Three LR44 cells (11.6 mm across, 16.2 mm long together) lie across the back of a toy robot's head, and this cover must keep them in, open only with a tool and let no screw get lost. From the middle of the bay, the recess in the shell runs from −11.7 to 11.1 mm along the cells and is 14 mm wide at the seat, its sides flaring outward by 0.6°, with a rounded bay 6.4 mm wide round a screw axis at −13.6; a slot 4.8 mm wide opens beyond the other end, reaching to 13.1 mm along and 1.3 mm outward from the seat. The cells stand 1.4 mm out past the seat, the head's curved surface lies about 7 mm out at the middle and 4 mm at the screw, and an M2 insert begins 3.4 mm inside the seat behind a 2.6 mm bore; 50,000 a year.

One screw is enough if the other end hooks in. A tongue 4.4 mm wide and 1.1 mm thick reaches 1.3 mm past the recess's edge into the slot, and the recess's extra length lets the door swing down.

The hole under the screw's head is tapped M2 through 1.5 mm of plastic. A screw with a waisted shank is wound through it once; its thread then spins free in the bore behind and cannot drop out. The head sits in a 4.2 mm recess.

The outside follows the head's surface. Along the sides and at the tongue's end the gap is 0.15 mm at the seat; the draft of door and recess, 0.6° each, opens it to as much as 0.3 mm at the surface. As the door is up to 7.7 mm deep, it is hollowed to walls of 1.2 mm at the sides and 1.4 mm outside. One rib, 1.1 mm thick, stops 0.2 mm short of the cells and keeps them down.

It is moulded in ABS and gated on the hidden tongue, and the cored screw hole is then drilled and tapped.

The model, in FreeCAD:

```python
"""Cell door. It hooks in by its tongue, and one screw holds it.

Drawn where it lies in the head: X runs along the cells, the middle of the bay is at X = 0, Y = -7.5,
the seat is at Z = -15.3, and -Z is outward.
"""

import FreeCAD as App
import Part
from FreeCAD import Vector
from math import comb, radians, sin, tan

DRAFT = 1.5
PLAY = 0.1  # the rib stops twice this short of the cells
HEAD_HALF, HEAD_WALL = 24.8, 1.4
HEAD_FRONT, HEAD_TOP, HEAD_BOTTOM = (23.5, 2.6), (24, 2.15), (26.8, 2.55)
HEAD_BACK = (23, 2.3)
HEAD_FULLNESS = (2.2, 2, 2.2, 3)  # side outline: brow, crown, nape, chin
RIB = 1.1
CELL_D = 11.6
BAY_Y = -7.5
BAY_FLOOR = -5.1
CELL_Z = BAY_FLOOR - CELL_D / 2
DOOR_L, DOOR_W, DOOR_R, DOOR_SEAT, DOOR_WALL, DOOR_GAP = 22.2, 14, 2.5, -15.3, 1.2, 0.15
DOOR_SCREW_X, DOOR_TAB_D, DOOR_UNDER_HEAD, DOOR_SWING = -13.6, 6.4, 1.5, 0.6
TONGUE_W, TONGUE_L, TONGUE_T = 4.4, 1.3, 1.1
DOOR_THREAD = 2


def slope(angle):
    return tan(radians(angle))


def Pin(d, start, end, draft=DRAFT):
    """A round along Z, d across at start; it narrows toward end by the draft, or widens if that is negative."""
    length = abs(end - start)
    foot, way = Vector(0, 0, start), Vector(0, 0, end - start)
    tip = d / 2 - length * slope(draft)
    return Part.makeCone(d / 2, tip, length, foot, way) if draft else Part.makeCylinder(tip, length, foot, way)


def rectangle(w, h, z, r=0):
    """A centred rectangle at height z, its corners rounded to r."""
    x, y = w / 2 - r, h / 2 - r
    corners = [Vector(x, y, z), Vector(-x, y, z), Vector(-x, -y, z), Vector(x, -y, z)]
    if not r:
        return Part.makePolygon(corners + corners[:1])
    arcs = [Part.makeCircle(r, c, Vector(0, 0, 1), 90 * i, 90 * i + 90) for i, c in enumerate(corners)]
    edges = []
    for arc, following in zip(arcs, arcs[1:] + arcs[:1]):
        edges += [arc, Part.makeLine(arc.Vertexes[-1].Point, following.Vertexes[0].Point)]
    return Part.Wire(edges)


def Block(w, h, start, end, draft=DRAFT, r=0):
    """The same with a rectangular section, its corners rounded to r."""
    less = abs(end - start) * slope(draft)
    sections = [rectangle(w - 2 * d, h - 2 * d, z, r - d if r else 0) for z, d in ((start, 0), (end, less))]
    return Part.makeLoft(sections, True, True)


def quarter_poles(fullness):
    """The Bezier poles of a quarter oval from (1, 0) to (0, 1). Fullness 2 is an ellipse, 6 nearly a square."""
    f = (2 ** (-1 / fullness) - 2 ** -0.5) / 0.196
    handle, corner = 0.414 + 0.45 * f, 0.776 + 0.224 * f
    return [(1, 0), (1, handle), (corner, corner), (handle, 1), (0, 1)]


def quarter(fullness, steps):
    weights = [[comb(4, i) * (k / steps) ** i * (1 - k / steps) ** (4 - i) for i in range(5)] for k in range(steps + 1)]
    return [tuple(sum(w * pole[axis] for w, pole in zip(row, quarter_poles(fullness))) for axis in (0, 1)) for row in weights]


def spline(points, first, last):
    """A cubic spline that passes the points at parameters 0, 1, 2..., with the given derivatives at its ends."""
    n = len(points) - 1
    slopes, ratios = [first], [0]
    for i in range(1, n):
        ratio = 1 / (4 - ratios[-1])
        slopes.append(((points[i + 1] - points[i - 1]) * 3 - slopes[-1]) * ratio)
        ratios.append(ratio)
    slopes.append(last)
    for i in range(n - 1, 0, -1):
        slopes[i] = slopes[i] - slopes[i + 1] * ratios[i]

    poles = [points[0], points[0] + first * (1 / 3)]
    for i in range(1, n):
        poles.append(points[i] * 2 - points[i + 1] + (slopes[i] * 2 + slopes[i + 1]) * (1 / 3))
    poles += [points[n] - last * (1 / 3), points[n]]
    curve = Part.BSplineCurve()
    curve.buildFromPolesMultsKnots(poles, [4] + [1] * (n - 1) + [4], [float(i) for i in range(n + 1)], False, 3)
    return curve.toShape()


def oval(x, right, up, left, down, fullness):
    """A smooth section across X, with right along Z and up along Y: its reach four ways, and the fullness of its four quarters."""
    halves = []
    for a, v, b, first, second in ((right, up, -left, *fullness[:2]), (-left, -down, right, *fullness[2:])):
        points = [(a * p, v * q) for p, q in quarter(first, 5)] + [(b * p, v * q) for p, q in quarter(second, 5)[-2::-1]]
        halves.append(spline([Vector(x, q, p) for p, q in points], Vector(0, v * 0.34, 0), Vector(0, -v * 0.34, 0)))
    return Part.Wire(halves)


def head_skin(proud=0):
    """The head's surface, lofted from ear to ear, or one that lies so much outside it."""
    sections = []
    for k in range(-8, 9):
        x = sin(radians(10.5 * abs(k))) ** 0.9
        front, top, back, bottom = ((reach + proud) * (1 - x ** n) ** (1 / n) for reach, n in (HEAD_FRONT, HEAD_TOP, HEAD_BACK, HEAD_BOTTOM))
        sections.append(oval((HEAD_HALF + proud) * (x if k > 0 else -x), front, top, back, bottom, HEAD_FULLNESS))
    return Part.makeLoft(sections, True, False, False, 8)


def door_solid(grow, start, end, draft=-0.6, swing=DOOR_SWING):
    """The cell door's outline with its screw tab; its recess is longer by the swing."""
    body = Block(DOOR_L + swing + 2 * grow, DOOR_W + 2 * grow, start, end, draft, DOOR_R + grow)
    body.translate(Vector(-swing / 2, BAY_Y, 0))
    tab = Block(DOOR_TAB_D + 6 + 2 * grow, DOOR_TAB_D + 2 * grow, start, end, draft, DOOR_TAB_D / 2 - 0.3 + grow)
    tab.translate(Vector(DOOR_SCREW_X + 3 - swing / 3, BAY_Y, 0))
    return body.fuse(tab).removeSplitter()


DOOR_SCREW_AT = Vector(DOOR_SCREW_X, BAY_Y, 0)
hole = DOOR_THREAD

inset = 2 * (DOOR_GAP + DOOR_WALL)
room = Block(DOOR_L - inset, DOOR_W - inset, DOOR_SEAT + 1, -25, 0.6, 1.2)
room = room.cut(Block(DOOR_L + 2, RIB, CELL_Z - CELL_D / 2 - 2 * PLAY, -25, -1))  # keeps the cells down
room.translate(Vector(0, BAY_Y, 0))
room = room.common(head_skin(-HEAD_WALL))

door = door_solid(-DOOR_GAP, DOOR_SEAT, -30, 0.6, 0)
door = door.common(head_skin())
door = door.cut(room)
tongue = Block(TONGUE_L + 0.9, TONGUE_W, DOOR_SEAT, DOOR_SEAT - TONGUE_T, 3)
tongue.translate(Vector(DOOR_L / 2 - 0.9 + (TONGUE_L + 0.9) / 2, BAY_Y, 0))
door = door.fuse(tongue).removeSplitter()
door = door.cut(Pin(4.2, DOOR_SEAT - DOOR_UNDER_HEAD, -30, -1).translated(DOOR_SCREW_AT))
door = door.cut(Pin(hole, DOOR_SEAT + 1, -30, 0).translated(DOOR_SCREW_AT))

result = door
Part.show(result)
```
